A therapy glove is tightened round the palm by a 20 mm strap that passes through a rectangular ring and doubles back on itself. This part ties that ring to the cloth of the hand wrap. The ring's bar is 3 mm thick and 22 mm long between its sides, and the ring has to swing freely about it. Each run of the strap pulls with 10 N, so the ring pulls with 20 N, square to the bar. The part lies against a wearer's palm through 3 mm of foam cloth, meets sweat and alcohol wipes, and must not fray. We need 10,000 a year.

The 20 N is small: over a section of 20 x 1.2 mm it is 0.8 MPa. What matters is a flat, soft part that lets the ring turn. A folded piece of 20 mm webbing does that, and leaves 1 mm free at each side of the ring's 22 mm opening.

The webbing runs round the bar at an inside radius of 1.5 mm, which is the bar's own. Its two legs run 11 mm back from the bar's centre and close to 0.2 mm apart at their ends, where one seam can catch both and the cloth. No stitch has to pass near the ring.

Cut flat, the piece is about 29 mm long. It is cut on a heated steel rule, which melts the weave together at both ends so that they don't fray.

The model, in CadQuery:

```python
"""Ring tab."""

import math
import cadquery as cq

TAPE_T = 1.2
WEBBING_W, TAB_L = 20, 11
RING_WIRE = 3
LOOP_R = RING_WIRE / 2 + TAPE_T / 2

inner_r = LOOP_R - TAPE_T / 2
outer_r = LOOP_R + TAPE_T / 2

# The lower leg rises from the loop to its end just below the upper leg
end_z = LOOP_R - TAPE_T - 0.2
way = math.atan2(end_z, TAB_L) + math.asin(LOOP_R / math.hypot(TAB_L, end_z))
s, c = math.sin(way), math.cos(way)

result = (
    cq.Workplane("YZ")
    .moveTo(TAB_L, outer_r)
    .lineTo(0, outer_r)
    .threePointArc((-outer_r, 0), (outer_r * s, -outer_r * c))
    .lineTo(TAB_L + TAPE_T / 2 * s, end_z - TAPE_T / 2 * c)
    .lineTo(TAB_L - TAPE_T / 2 * s, end_z + TAPE_T / 2 * c)
    .lineTo(inner_r * s, -inner_r * c)
    .threePointArc((-inner_r, 0), (0, inner_r))
    .lineTo(TAB_L, inner_r)
    .close()
    .extrude(WEBBING_W / 2, both=True)
)
```
